Background: each spray boom of a drone carries an atomizer part-way along. This part hangs it there.

Requirements, from the boom's axis:
1. The boom is a thin aluminium tube, 30 mm across, with a 1.5 mm wall. The part goes on from the end and must not dent it.
2. The tube has one 3.2 mm hole in its side, level with the axis, to set the angle.
3. The atomizer's top face lies 50 mm below. It is 50 mm across and has two M3 threads, 21 mm to each side of the boom.
4. A 9 mm hose runs along under the tube and must pass through, protected from chafing.
5. The atomizer weighs about 0.35 kg and reacts with up to 0.6 N m about the upright axis.
6. Chemicals drip on it all day.

Quantity: 2,000 a year.

Everything this part needs lies in one cross-section, so it is a 34 mm slice of a 6063-T6 extrusion, anodised after drilling.

The upper part is a ring with a 30.4 mm bore, which slides over the tube with 0.4 mm of play. A 3 mm slit beside the stem lets one M4 screw draw the ring tight all round, which is kinder to a thin wall than a screw pressed into it. The profile is extruded with the slit closed by a web, so that the section holds its shape; the web is milled away later.

A short M3 screw in the ring's side enters the tube's hole and sets the angle. Below, a window 13 by 20.5 mm takes the hose and a rubber grommet. The foot is 50 mm wide and 4 mm thick, with two 3.4 mm holes for the atomizer's screws.

The part in FreeCAD (millimetres):

```python
"""Nozzle hanger."""

import FreeCAD as App
import Part
from FreeCAD import Vector

BOOM_D = 30
NOZZLES_X = (476, 857)
HANGER_L = 34
HANGER_DROP = 50
HANGER_SCREW = 21
HANGER_CLAMP_Z = -20.5
HANGER_PLAY, HANGER_SLIT = 0.4, (9, 12)
Y = Vector(0, 1, 0)
Z = Vector(0, 0, 1)
SIDES = (-1, 1)
COARSE = {3: 0.5, 4: 0.7, 5: 0.8, 6: 1, 8: 1.25, 10: 1.5, 12: 1.75}


def about_y(half):
    return half + [(-p[0], *p[1:]) for p in half[::-1] if p[0]]


def prism(points, height):
    """A prism on XY through points (x, y) or (x, y, corner radius)."""
    corners = [Vector(p[0], p[1], 0) for p in points]
    solid = Part.Face(Part.makePolygon(corners + corners[:1])).extrude(Z * height)
    for p in points:
        if len(p) > 2:
            middle = Vector(p[0], p[1], height / 2)
            edges = [e for e in solid.Edges if e.CenterOfMass.distanceToPoint(middle) < 1e-3]
            solid = solid.makeFillet(p[2], edges)
    return solid


def oblong(x0, x1, y0, y1, height, r=0):
    return prism([(x, y, r) if r else (x, y) for x, y in ((x0, y0), (x1, y0), (x1, y1), (x0, y1))], height)


def drilled(at, along, d, depth, tap=0, tap_depth=0):
    """What drill and tap take out."""
    r, mouth = d / 2, at - along * 2
    tool = Part.makeCylinder(r, depth + 2, mouth, along)
    tool = tool.fuse(Part.makeCone(r, 0, 0.6 * r, at + along * depth, along))
    if tap:
        tool = tool.fuse(Part.makeCylinder(tap / 2, tap_depth + 2, mouth, along))
    return tool


def tapped(at, along, size, depth, blind=False):
    return drilled(at, along, round(size - COARSE[size] + 0.01, 1), depth + (3 if blind else 2.5) * COARSE[size], size, depth)


HANGER_R = 17.7
HANGER_EAR = (16.5, -26)


def hanger_body(length):
    """A slit clamp: it slides over the tube with play, and screws across the slit draw it tight."""
    (stem, ear), (out, low) = HANGER_SLIT, HANGER_EAR
    body = Part.makeCylinder(HANGER_R, length).multiFuse([
        oblong(0, HANGER_R + 0.1, -3.5, 3.5, length),
        oblong(stem, out, low, -5, length),
        prism(about_y([(stem, -12), (stem, 4 - HANGER_DROP, 2), (25, 4 - HANGER_DROP, 1), (25, -HANGER_DROP, 1)]), length),
    ])
    window = oblong(-6.5, 6.5, 4 - HANGER_DROP, low + 0.5, length, 2)
    body = body.cut(window).cut(oblong(stem, ear, low, 0, length))
    # the seam of the tube's bore lies in the slit
    tube = Part.makeCylinder((BOOM_D + HANGER_PLAY) / 2, length)
    tube.rotate(Vector(0, 0, 0), Z, -45)
    return body.cut(tube).removeSplitter()


def hanger_bores(nozzle):
    """The keys clock the hanger; their ends stop within the tube's wall."""
    return ([drilled(Vector(nozzle, side * HANGER_SCREW, 4 - HANGER_DROP), -Z, 3.4, 5) for side in SIDES]
            + [tapped(Vector(nozzle, HANGER_R + 0.1, 0), -Y, 3, 4),
               drilled(Vector(nozzle, HANGER_EAR[0], HANGER_CLAMP_Z), -Y, 4.5, 5.5),
               tapped(Vector(nozzle, HANGER_SLIT[0], HANGER_CLAMP_Z), -Y, 4, 11, blind=True)])


# the section's x, y and z become Y, Z and X
part = hanger_body(HANGER_L)
part.Placement = App.Placement(Vector(NOZZLES_X[0] - HANGER_L / 2, 0, 0), App.Rotation(Vector(1, 1, 1), 120))
for bore in hanger_bores(NOZZLES_X[0]):
    part = part.cut(bore)

result = part
Part.show(result)
```
